Prizes heaped in a crane game must not slide into the chute by themselves. Design the fence on the chute's two inner sides. Players have to see through it, and the hirer raises it by at least 30 mm to make the game harder, without tools.

The datum corner is where the inner faces of the chute's rear wall (x 0) and side wall (y 0) meet; x runs to the front, y into the chute. z 0 is an M4 nut in the side wall at x 84. The chute's other walls are at x 168 and y 160, and its front wall ends at z 15. Window sills reach up to z 31. Above them the door's inner face is at x 200 and the side window's at y 173.

The prizes lie at z 27 and are 85 mm high. The claw's tips pass at z 250, and a box can hang 40 mm below them. 300 a year.

Two sides and a clear view suggest one sheet of acrylic with a single hot bend, and no post or seam in the corner. I use 4 mm, laser-cut flat and bent to a 4 mm inside radius. It stands inside the chute against both walls, and a screw in the side wall's nut holds it there when the heap pushes.

It runs from z −45 to z 170. That puts its top 143 mm over the playing surface, more than one and a half boxes. A 4.5 mm slot with 35 mm between its end centres takes a thumb screw, so the fence can rise by 35 mm to z 205. A hanging box then passes only about 5 mm above it, so the top setting is to be tested.

Above the sills the legs reach out to x 195 and y 170, close to the windows, so nothing slips round the ends. Below z 32 both ends are notched back, to x 164 and y 140, to clear the sills and the chute's walls.

The part in CadQuery (millimetres):

```python
"""Chute guard, drawn in the machine's place: the brief's datum is at x 50, y -92, z 915 here, and the brief's y runs toward -y."""

import cadquery as cq

CLEAR_M4 = 4.5
PANEL_TOP = 935
SILL_H = 11
SILL_TOP = PANEL_TOP + SILL_H
CHUTE_X = (50, 218)
CHUTE_Y = -92
CHUTE_MID = sum(CHUTE_X) / 2
GUARD, GUARD_Z, KNOB_Z, GUARD_LIFT = 4, (870, 1085), 915, 35

x, y, (z0, z1), step = CHUTE_X[0], CHUTE_Y, GUARD_Z, SILL_TOP + 1
mid_z = (z0 + z1) / 2

part = (
    cq.Workplane("XY", origin=(0, 0, z0))
    .polyline([
        (245, y),
        (x, y),
        (x, -262),
        (x + GUARD, -262),
        (x + GUARD, y - GUARD),
        (245, y - GUARD),
    ])
    .close()
    .extrude(z1 - z0)
    .edges(cq.selectors.NearestToPointSelector((x, y, mid_z)))
    .fillet(2 * GUARD)
    .edges(cq.selectors.NearestToPointSelector((x + GUARD, y - GUARD, mid_z)))
    .fillet(GUARD)
)

front_notch = cq.Workplane(origin=(CHUTE_X[1] - 4, y - GUARD, z0)).box(
    250 - (CHUTE_X[1] - 4), GUARD, step - z0, centered=False
)
side_notch = cq.Workplane(origin=(x, -270, z0)).box(
    GUARD, 270 - 232, step - z0, centered=False
)
knob_slot = (
    cq.Workplane("XZ", origin=(0, y, 0))
    .center(CHUTE_MID, KNOB_Z - GUARD_LIFT / 2)
    .slot2D(GUARD_LIFT + CLEAR_M4, CLEAR_M4, 90)
    .extrude(GUARD)
)

result = part.cut(front_notch).cut(side_notch).cut(knob_slot)
```
